- Job: side wall that guides cables round a 90° corner between two trays. The same part must serve the left and right corners, so 20,000 are needed a year.
- Heights are from the trays' underside, z = 0; plan sizes are from the corner's arc centre.
- Trays: walls 60 high and 0.8 thick, outer face at 100.8, lapped from outside for up to 50 beyond each end of the arc. Inward bead 10 wide, 2.7 deep, at z = 45.4. M6 holes at z = 26.4, every 25, in any phase.
- Floor plate: 0.8 thick, top at z = 0, edge at radius 101.5, to be carried and permanently joined from below. It lies flat from the branch end to a line parallel to the main tray, 96 from the arc centre, then rises over the main tray's floor. That line meets the plate's edge about 19° short of the main-tray end of the arc, but radius 109 about 28° short.
- Keep clear: 14 mm nuts under the main tray's floor, centred 124.7 from the arc centre, 18° from the main-tray end of the arc, when in the middle of their slots. The slots let them stand about 8 nearer to the main tray's wall or further from it.
- Load: 50 N of cables, through the plate's edge.
- Dry indoor air; the rail is part of the bonding path.

A shallow C section suits this: the bottom flange carries the plate and the top flange passes 0.6 mm over the tray's rim, which makes the rail 63 mm high. Galvanised DX51D, 0.8 mm thick, conducts and needs no later coat. At 20,000 a year I blank it, form it along the arc's bisector, then pierce it.

The flanges are 8.5 mm wide, so their edges stretch only about 8% round the arc. That leaves a 7 mm lap under the plate, too little for a 4.5 mm spot weld, which wants 11.2 mm. Six lugs, 16 mm wide, raise the lap to 13.5 mm, at the price of more stretch between them, and stay about 4 mm clear of the nuts at mid-slot, but under 1 mm with a nut at the near end of its slot. In either corner four lugs lie under the plate and can be welded to it; the other two lie under the main tray and serve when the part is turned. Both ends are alike, so the part turns to suit either corner.

The bead nests in the trays' beads. Each 40 × 7.5 mm slot gives an M6 bolt 34 mm of travel, so a hole always falls within it. A notch through each top corner should let the end give slightly as a tray enters.

The part in FreeCAD (millimetres):

```python
"""Side rail. The arc turns about z from +x to +y. Its ends are alike, so one rail serves both sides.

Here z = 0 is the underside of the bottom flange, 1.6 below the trays' underside.
"""

import math

import FreeCAD as App
import Part
from FreeCAD import Vector

SHEET = 0.8
BEND_R = 0.7  # inside; the strip needs 0.8 x its thickness or more
OUTER_R = BEND_R + SHEET
SLOT_CROWN = 1.8
SLOT_CORNER_R = 1
HEIGHT = 63  # the top flange clears both trays' rims by 0.6
ARC_R = 100  # on the web's outer face
END = 50
FLANGE = 8.5
FLANGE_CORNER_R = 4.5
BEAD_Z = 47
BEAD_R = 4.5
BEAD_DEPTH = 2.7
SLOT_MARGIN = 4.5  # from the rail's end to slot and slit
RAIL_SLOT_LENGTH = 40
RAIL_SLOT_WIDTH = 7.5  # on the nut's side; the bolt's square neck keys into the tray's wall
RAIL_SLOT_Z = 28
SLIT_LENGTH = 35
SLIT_WIDTH = 2
SLIT_CORNER_R = 0.6
SLIT_Z = 37
NOTCH_Y = -7.5  # from the start of the arc
NOTCH_DOWN = 10
NOTCH_IN = 4.5
LUG_REACH = 15  # from the web's outer face: weld lugs widen the bottom flange to a lap of 13.5
LUG_WIDTH = 16
LUG_R = 3  # at tip and root
LUG_ANGLES = (11, 33)  # to each side of the arc's middle, clear of the nuts under the main tray's floor
LUG_Y = -END / 2  # one more on each straight end
FLOOR_ARC_R = ARC_R + OUTER_R  # the floor's edge ends where the rail's bend begins

ORIGIN = Vector(0, 0, 0)
Z_AXIS = Vector(0, 0, 1)


def round_corners(prism, radius):
    """Round the edges along x."""
    return prism.makeFillet(radius, [e for e in prism.Edges if e.BoundBox.XLength > NOTCH_IN / 2])


def bolt_slot(length, width):
    """A bolt slot along y, with shallow round ends."""
    y, z = length / 2 - SLOT_CROWN, width / 2
    edges = []
    for side in (1, -1):
        edges.append(Part.LineSegment(Vector(0, -side * y, side * z), Vector(0, side * y, side * z)).toShape())
        edges.append(Part.Arc(Vector(0, side * y, side * z),
                              Vector(0, side * length / 2, 0),
                              Vector(0, side * y, -side * z)).toShape())
    slot = Part.Face(Part.Wire(edges)).extrude(Vector(NOTCH_IN, 0, 0))
    return round_corners(slot, SLOT_CORNER_R)


def rounded_slit(y, z, length, width):
    """A slit through the web, centred on y and z."""
    slit = Part.makeBox(NOTCH_IN, length, width, Vector(ARC_R, y - length / 2, z - width / 2))
    return round_corners(slit, SLIT_CORNER_R)


def rail_profile(skin):
    """What lies on the cable side of the rail's outer face (skin 0) or inner face (skin SHEET), as radius and height."""
    tip = ARC_R + FLANGE
    bend_r = OUTER_R - skin
    bead_x = ARC_R + BEAD_DEPTH - BEAD_R
    # the bead's arc meets its root fillets at this angle
    reach = BEAD_R + OUTER_R
    angle = math.degrees(math.acos((FLOOR_ARC_R - bead_x) / reach))
    rise = reach * math.sin(math.radians(angle))

    def arc(x, z, radius, start, end):
        points = []
        for a in (start, (start + end) / 2, end):
            a = math.radians(a)
            points.append(Vector(x + radius * math.cos(a), 0, z + radius * math.sin(a)))
        return Part.Arc(*points).toShape()

    def line(x1, z1, x2, z2):
        return Part.LineSegment(Vector(x1, 0, z1), Vector(x2, 0, z2)).toShape()

    web = ARC_R + skin
    top = HEIGHT - skin
    return Part.Face(Part.Wire([
        line(tip, skin, FLOOR_ARC_R, skin),
        arc(FLOOR_ARC_R, OUTER_R, bend_r, 270, 180),
        line(web, OUTER_R, web, BEAD_Z - rise),
        arc(FLOOR_ARC_R, BEAD_Z - rise, bend_r, 180, 180 - angle),
        arc(bead_x, BEAD_Z, BEAD_R + skin, -angle, angle),
        arc(FLOOR_ARC_R, BEAD_Z + rise, bend_r, 180 + angle, 180),
        line(web, BEAD_Z + rise, web, HEIGHT - OUTER_R),
        arc(FLOOR_ARC_R, HEIGHT - OUTER_R, bend_r, 180, 90),
        line(FLOOR_ARC_R, top, tip, top),
        line(tip, top, tip, skin),
    ]))


def web_openings():
    """Bolt slot, slit and notch in one straight end."""
    slot = bolt_slot(RAIL_SLOT_LENGTH, RAIL_SLOT_WIDTH)
    slot.translate(Vector(ARC_R, SLOT_MARGIN + RAIL_SLOT_LENGTH / 2 - END, RAIL_SLOT_Z))
    slit = rounded_slit(SLOT_MARGIN + SLIT_LENGTH / 2 - END, SLIT_Z, SLIT_LENGTH, SLIT_WIDTH)
    notch = rounded_slit(NOTCH_Y, HEIGHT, SLIT_WIDTH, 2 * NOTCH_DOWN)
    return [slot, slit, notch]


section = rail_profile(0).cut(rail_profile(SHEET)).Faces[0]

# straight end
end = section.extrude(Vector(0, -END, 0))
corner = Vector(ARC_R + FLANGE, -END, HEIGHT - SHEET / 2)
end = end.makeFillet(FLANGE_CORNER_R, [e for e in end.Edges if e.CenterOfMass.distanceToPoint(corner) < 1e-3])
for opening in web_openings():
    end = end.cut(opening)
other_end = end.mirror(ORIGIN, Vector(1, -1, 0))

arc_part = section.revolve(ORIGIN, Z_AXIS, 90)

# weld lugs on the bottom flange
lug_places = [
    App.Placement(Vector(0, LUG_Y, 0), App.Rotation(Z_AXIS, 0)),
    App.Placement(Vector(LUG_Y, 0, 0), App.Rotation(Z_AXIS, 90)),
]
for lug_angle in LUG_ANGLES:
    for side in (1, -1):
        lug_places.append(App.Placement(ORIGIN, App.Rotation(Z_AXIS, 45 - side * lug_angle)))

lug_length = LUG_REACH - FLANGE / 2
lug = Part.makeBox(lug_length, LUG_WIDTH, SHEET, Vector(ARC_R + LUG_REACH - lug_length, -LUG_WIDTH / 2, 0))
lugs = [lug.transformed(place.toMatrix()) for place in lug_places]

rail = arc_part.multiFuse([end, other_end] + lugs).removeSplitter()


def is_lug_corner(edge):
    """Whether an upright edge stands at a lug's tip or root."""
    centre = edge.CenterOfMass
    if abs(centre.z - SHEET / 2) > 1e-3:
        return False
    return any(abs(abs(place.inverse().multVec(centre).y) - LUG_WIDTH / 2) < 1e-3 for place in lug_places)


rail = rail.makeFillet(LUG_R, [e for e in rail.Edges if is_lug_corner(e)])

result = rail
Part.show(result)
```
